A 38 x 47 mm solar panel, 3.2 mm thick at its edge and with 1.6 mm corners, needs a carrier that a child slides from the front into a tilting cradle, outdoors, 60,000 a year. The panel sits on a foam pad 12 x 30 x 1 mm, centred 6 mm forward of the panel's middle, and two spring terminals 2.8 mm across, with a plug in each, hang from it 4.2 mm to each side and 14 mm rearward. The cradle's side guides are 42.8 mm apart, its hooks leave 5.5 mm over its floor, its rear stop lies 26.4 mm behind the panel's middle, and two detents 0.45 mm high, 13.5 mm to each side, have their rear edges 3 mm behind it.

Cradle and panel nearly close the size between them. The tray is 42.6 mm wide and 5.4 high, 0.1 mm clear of each guide and of the hooks, and its rear edge meets the stop 26.4 mm behind the middle. It is 52.8 mm long, symmetrical about the panel.

The pocket leaves 0.2 mm round the panel. Its floor is 5.4 − 3.2 − 1 = 1.2 mm thick, so the panel's edge ends flush with the rim and slides under the hooks.

Three windows go through the floor. The rear one, a broad U, lets the plugs through. The front pair end 3 mm behind the middle, where their rear edges catch the detents and stop the tray from sliding out. A strip 13 mm wide between them carries the foam pad.

White ABS is injection moulded from above and below, with rounded outer edges for small hands.

CAD program (CadQuery, mm):

```python
"""Tray."""

import math
import cadquery as cq

DRAFT = 1
PLAY = 0.2  # running fits
TRAY_SIZE = (42.6, 52.8)
TRAY_H = 5.4
TRAY_CORNER, TRAY_EDGES = 4.5, (2.8, 1.4)
TRAY_WINDOWS = [(6.5, -21.5, 17.5, 3, 2), (6.5, 5.5, 17.5, 21.5, 2), (-9, 11, 9, 21.5, 0)]
PANEL_SIZE = (38, 47, 3.2)
PANEL_CORNER = 1.6
PAD = (12, 30, 1)


def slope(length, angle=DRAFT):
    return length * math.tan(math.radians(angle))


TRAY_FLOOR = TRAY_H - PANEL_SIZE[2] - PAD[2]


def tray_pocket():
    top = TRAY_H + 1
    grow = PLAY + slope(TRAY_H) - slope(top - TRAY_FLOOR)
    floor = (
        cq.Sketch()
        .rect(PANEL_SIZE[0] + 2 * grow, PANEL_SIZE[1] + 2 * grow)
        .vertices()
        .fillet(PANEL_CORNER + grow)
    )
    return (
        cq.Workplane("XY", origin=(0, 0, TRAY_FLOOR))
        .placeSketch(floor)
        .extrude(top - TRAY_FLOOR, taper=-DRAFT)
    )


tray = (
    cq.Workplane("XY")
    .box(*TRAY_SIZE, TRAY_H, centered=(True, True, False))
    .edges("|Z")
    .fillet(TRAY_CORNER)
    .faces("<Z")
    .edges()
    .fillet(TRAY_EDGES[0])
    .faces(">Z")
    .edges()
    .fillet(TRAY_EDGES[1])
    .cut(tray_pocket())
)

for u0, v0, u1, v1, radius in TRAY_WINDOWS:
    window = cq.Workplane("XY", origin=(u0, v0, 0)).box(u1 - u0, v1 - v0, TRAY_H, centered=False)
    if radius:
        window = window.edges("|Z").fillet(radius)
    tray = tray.cut(window).cut(window.mirror("YZ"))

result = tray
```
